This is the upper half of the housing round a toy's small geared motor; a lower half, which can follow it, meets it in the plane of the motor's axis. From the motor's front face, the motor is 25 mm long, 20.1 mm in diameter and 15.1 mm across its two side flats, with a 6.1 mm boss at its rear. Two solder tags stand there, 6.6 mm above and below the axis, and a capacitor across them reaches 4.7 mm behind the motor. A 19.8 mm square plate fills the first 1.5 mm ahead of the motor's front face. The gearbox has a 20.8 mm square flange from 1.5 to 3.2 mm ahead of that face, then a round neck of 20.2 mm up to its body at 5.0 mm, and side ears 12.8 mm high over the same 1.5 to 5.0 mm. A 3 mm lead leaves at the rear in a moulded relief whose neck is 4.4 wide and 7.9 mm high, with a 1.7 mm groove. Two upright building pins (4.9 mm holes, 6 mm counterbores) must fit 32.1 mm behind the face, 8 mm beside and 8 mm above the axis. The room is 24 mm wide and 12 mm above the axis; motor torque is 3.2 N mm at stall, and 100,000 are needed a year.

With its flats to the sides, the motor leaves about 4 mm beside it within the 23.8 mm width. That is where the screws go: four pilot holes for 1.7 mm tapping screws, 10.2 mm off the axis, in two solid cradles that also hold the motor's flats against its torque.

The half is moulded in ABS with 1.4 mm walls (1.2 mm at the sides of its narrow tail), hollowed between the cradles. At the front its bore is 0.02 mm smaller in radius than the gearbox's neck, so it closes without play and keeps motor and gears in line. The flange behind that edge can't pull out, and notches take the ears.

Two 1.5 mm dowels at the rear locate the lower half. The lead's relief drops into a notch 4.6 mm wide in the rear wall; a pull then ends in the wall and not at the solder. The two pin bosses stand at the rear corners. Where the parting steps under them and at the ear notches, the faces lean 3°, so the steel shuts without galling.

The part in CadQuery (millimetres):

```python
"""Case top."""

from math import radians, tan
import cadquery as cq

PITCH = 8
PLAY = 0.1  # clearance to a neighbour
BEAM_W, BEAM_H = 7.4, 7.8
HOLE_D, HOLE_LAND, RECESS_D, RECESS_H = 4.9, 3, 6, 0.8
DRAFT, BORE_DRAFT = 1, 0.6
SHUT_DRAFT = 3  # of faces along which a mould's parting steps, so that steel shuts on steel without galling
LEAD_D = 3
MODULE_W, MODULE_EDGE, MODULE_WALL = 23.8, 5, 1.4
HEAD_BACK = -46.4
CASE_FRONT = -43
CASE_BACK = -76.7
CASE_TAIL = -79.6
CASE_BOSS = -80
MODULE_SCREWS = [(x, y) for x in (-10.2, 10.2) for y in (-53, -71)]
SMALL_SCREW_L = 6
SMALL_PILOT_D = 1.3
SMALL_SEAT = 2
EAR_W = 12.8  # the gear head's sides reach back into the case
NECK_R = 10.1
FLANGE_T = 1.7
CASE_DOWELS = [(x, -74.8) for x in (-7, 7)]
DOWEL_D = 1.6
MOTOR_FACE = -47.9
MOTOR_D = 20.1
MOTOR_FLATS = 15.1
MOTOR_L = 25
MOTOR_BOSS = 6.1
SIDES = (1, -1)  # toward +x, then toward -x


def lean(height, angle=DRAFT):
    return height * tan(radians(angle))


def pin_hole():
    """Along z, with a lead-in and a recess for a pin's collar or bead at both ends."""
    floor = BEAM_H / 2 - RECESS_H
    mouth = [(HOLE_D / 2, HOLE_LAND / 2), (HOLE_D / 2 + 0.03, floor), (RECESS_D / 2 - 0.03, floor), (RECESS_D / 2, PITCH / 2)]
    foot = [(r, -z) for r, z in mouth[::-1]]
    return (
        cq.Workplane("XZ")
        .polyline([(0, -PITCH / 2), *foot, *mouth, (0, PITCH / 2)])
        .close()
        .revolve(360, (0, 0, 0), (0, 1, 0))
    )


def case_prism(inset, start, end):
    """The case's section above the seam, between two stations."""
    w = MODULE_W / 2 - inset
    return (
        cq.Workplane("XZ", origin=(0, start, 0))
        .polyline([(-w, 0), (w, 0), (w - lean(w), w), (lean(w) - w, w)])
        .close()
        .extrude(start - end)
        .edges("|Y and >Z")
        .fillet(MODULE_EDGE - inset)
    )


def case_room(start, end, width=MODULE_W):
    return (
        cq.Workplane("XY")
        .moveTo(0, (start + end) / 2)
        .rect(width, start - end)
        .extrude(MODULE_W / 2, taper=BORE_DRAFT)
        .intersect(case_prism(MODULE_WALL, start + 1, end - 1))
    )


def ear_notch():
    """Takes the gear head's ears."""
    height = EAR_W / 2 + PLAY
    return (
        cq.Workplane("XY")
        .moveTo(0, HEAD_BACK - PLAY - lean(height, SHUT_DRAFT) + PITCH / 2)
        .rect(MODULE_W + 2, PITCH)
        .extrude(height, taper=SHUT_DRAFT)
    )


def drafted_block(y, side):
    """A large block with its near face at y, leaning by the bore's draft, that reaches toward +y or -y."""
    plane = cq.Plane(origin=(0, y, 0), xDir=(1, 0, 0), normal=(0, side, -lean(1, BORE_DRAFT)))
    return cq.Workplane(plane).rect(60, 60).extrude(60)


BOSS_FOOT, TAIL_W, CRADLE_L = PITCH / 2 + PLAY, 8.8, 4.6


def case_half():
    """x across, y forward along the motor's axis, z up from the seam. The motor's front face is at y = -47.9."""
    first, second = (y for _, y in MODULE_SCREWS[:2])
    case = (
        cq.Workplane("XY", origin=(0, 0, BOSS_FOOT))
        .moveTo(0, CASE_BACK + 20)
        .rect(MODULE_W + 2, 40)
        .extrude(PITCH, taper=DRAFT)
        .moveTo(0, CASE_BACK + 20)
        .rect(MODULE_W + 2, 40)
        .extrude(-PITCH, taper=SHUT_DRAFT)
        .moveTo(0, CASE_TAIL + PITCH / 2)
        .rect(TAIL_W, PITCH)
        .extrude(PITCH, both=True, taper=DRAFT)
        .intersect(case_prism(0, CASE_FRONT, CASE_TAIL - 1))
        .intersect(drafted_block(CASE_FRONT, -1))
    )
    bosses = (  # two bosses with upright pin holes
        cq.Workplane("XY", origin=(0, 0, BOSS_FOOT))
        .pushPoints([(s * PITCH, CASE_BOSS + 2.4) for s in SIDES])
        .slot2D(4.8 + BEAM_W + 0.1, BEAM_W + 0.1, 90)
        .extrude(BEAM_H - 0.05, taper=DRAFT)
    )
    case = case.union(bosses)
    for s in SIDES:
        case = case.cut(pin_hole().translate((s * PITCH, CASE_BOSS, PITCH)))
    case = (
        case.cut(case_room(HEAD_BACK + FLANGE_T + 0.15, first + CRADLE_L / 2))
        .cut(ear_notch())
        .cut(case_room(first - CRADLE_L / 2, second + CRADLE_L / 2))
        .cut(case_room(second, CASE_TAIL + MODULE_WALL, MOTOR_BOSS + 0.2))
    )
    # the cradles
    w, h = MOTOR_FLATS / 2 + 0.2, MOTOR_D + 2
    top = w - lean(h, BORE_DRAFT)
    flats = (
        cq.Workplane("XZ", origin=(0, MOTOR_FACE, 0))
        .polyline([(-w, -h / 2), (w, -h / 2), (top, h / 2), (-top, h / 2)])
        .close()
        .extrude(MOTOR_L + 0.2)
    )
    cradle = (
        cq.Workplane("XZ", origin=(0, MOTOR_FACE, 0))
        .circle(MOTOR_D / 2 + 0.05)
        .extrude(MOTOR_L + 0.2)
        .intersect(flats)
        .intersect(drafted_block(MOTOR_FACE - MOTOR_L - 0.2, 1))
    )
    # it closes without play on the gear head's neck
    neck = cq.Workplane("XZ", origin=(0, CASE_FRONT, 0)).circle(NECK_R - 0.02).extrude(2, both=True)
    return case.cut(cradle).cut(neck)


LEAD_NOTCH = 8
NOTCH_W = 4.6

dowels = (
    cq.Workplane("XY")
    .pushPoints(CASE_DOWELS)
    .circle(DOWEL_D / 2 - 0.04)
    .extrude(-1.8)
    .edges("<Z")
    .chamfer(0.3)
)
case = case_half().union(dowels)

for x, y in MODULE_SCREWS:
    pilot = cq.Solid.makeCone(
        SMALL_PILOT_D / 2 + 0.03, SMALL_PILOT_D / 2 - 0.03, SMALL_SCREW_L - SMALL_SEAT + 1, pnt=cq.Vector(x, y, 0)
    )
    case = case.cut(cq.Workplane(obj=pilot))

notch_top = NOTCH_W / 2 - lean(LEAD_NOTCH)
notch = (
    cq.Workplane("XZ", origin=(0, CASE_TAIL + MODULE_WALL + 0.3, 0))
    .polyline([(-NOTCH_W / 2, 0), (NOTCH_W / 2, 0), (notch_top, LEAD_NOTCH), (-notch_top, LEAD_NOTCH)])
    .close()
    .extrude(MODULE_WALL + 0.6)
    .edges("|Y and >Z")
    .fillet(LEAD_D / 2)
)

result = case.cut(notch)
```
